- Joins a plastic front ear to the side of a rack server and stops the server against the rack post. One is needed at each side: 40,000 a year.
- Datum: x out from the server's middle, y back from the post face, z up from the underside; body 43 high.
- Chassis wall: outer face x = 215.95, with 3.2 mm holes at (y, z) = (24, 10), (24, 33), (12, 21.5). A roof skirt starts at y = 33.
- The post covers x over 225 at y = 0; nothing may stand proud there.
- Rail pins need 5.5 mm holes at x = 232.55, z = 5.625 and 37.375.
- The ear sits in front, out to x = 241.3, held from behind by two 2.9 mm countersunk screws at x = 223.2 and 235.4, z = 21.5.
- A 1.5 mm thick latch hook passes at x = 229.3 and swings between stops at z = 16.5 and 26.5.
- Pull on the ear: 100 N forward.

A 100 N pull at the middle of the ear acts about 12.6 mm from the wall leg, so the bend carries 1,260 N·mm. The weakest section is at the first rivet hole: 1.5 mm steel, 40.6 mm high less 3.2, gives 1,260 / 14.0 = 90 MPa, comfortable for mild sheet. At 1.0 mm it would be about 200 MPa and could set.

So this is a 1.5 mm galvanised angle from a progressive die. One leg lies on the chassis wall, back to y = 32, clear of the roof skirt, with three countersunk rivet holes. The other leg's rear face is the stop at y = 0. The ear's screws are countersunk into it from behind, so that the post can meet a flat face. A standard 2.9 mm countersunk head is 1.7 mm high with its rim; countersinks of the rim's own 5.5 mm would take only 1.3 mm of that and leave the heads about 0.4 mm proud. So both are 6.3 mm wide, which brings the heads flush. The holes under them are 3.6 mm, so that the countersinks end 1.35 mm deep and leave a 0.15 mm land, not a knife edge. The heads still reach 0.2 mm past the sheet, so the ear's designer is asked for a recess 3.6 mm wide and 0.5 mm deep in the mouth of each screw boss.

The 2 x 10 mm slot guides the hook, and its ends are the hook's two stops. All holes are symmetrical about mid-height, so the same bracket turned over serves the other side.

The model, in CadQuery:

```python
"""Ear bracket. x runs outward from the ear's middle, which is 229.3 from the server's middle."""

import cadquery as cq

WIDTH = 434.4
HEIGHT = 43
SKIN = 1.0
DIMPLE = (2, 0.25)
WALL_X = WIDTH / 2 - SKIN - DIMPLE[1]
RIVET_HOLE = 3.2
RIVET_HEAD = 4.3
PANEL_W, RACK_HOLES, RACK_HOLE_Z = 482.6, 465.1, (HEIGHT / 2 - 15.875, HEIGHT / 2 + 15.875)
EAR_W = 24
BRACKET_T = 1.5
EAR_X, EAR_RIVETS = (PANEL_W - EAR_W) / 2, [(24, 10), (24, 33), (12, HEIGHT / 2)]
HOOK_SLOT = 10
EAR_SCREWS, EAR_SEAT = [(HEIGHT / 2, s * 6.1) for s in (-1, 1)], (3.6, 6.3)  # sinks the heads with their rims

t, inner = BRACKET_T, WALL_X + BRACKET_T / 2 - EAR_X
left, right, end = inner - t / 2, inner + t / 2, EAR_W / 2 - 0.4

# Folded sheet, bent at an inside radius of one thickness
bracket = (
    cq.Workplane("XY", origin=(0, 0, 1.2))
    .polyline([(left, 32), (left, -t), (end, -t), (end, 0), (right, 0), (right, 32)])
    .close()
    .extrude(HEIGHT - 2.4)
    .edges(cq.selectors.NearestToPointSelector((left, -t, HEIGHT / 2)))
    .fillet(2 * t)
    .edges(cq.selectors.NearestToPointSelector((right, 0, HEIGHT / 2)))
    .fillet(t)
)

# Ear: sketched in z, x on its back face
bracket = (
    bracket.copyWorkplane(cq.Workplane("ZX"))
    .pushPoints([(z, RACK_HOLES / 2 - EAR_X) for z in RACK_HOLE_Z])
    .circle(5.5 / 2)
    .cutBlind(-t)  # for the rail's pins
    .copyWorkplane(cq.Workplane("ZX"))
    .center(HEIGHT / 2, 0)
    .rect(HOOK_SLOT, 2)
    .cutBlind(-t)
    .copyWorkplane(cq.Workplane("ZX"))
    .pushPoints(EAR_SCREWS)
    .cskHole(*EAR_SEAT, 90)
)

# Countersunk rivet holes in the side wall
bracket = (
    bracket.copyWorkplane(cq.Workplane("YZ", origin=(right, 0, 0)))
    .pushPoints(EAR_RIVETS)
    .cskHole(RIVET_HOLE, RIVET_HEAD, 90)
)

result = bracket
```
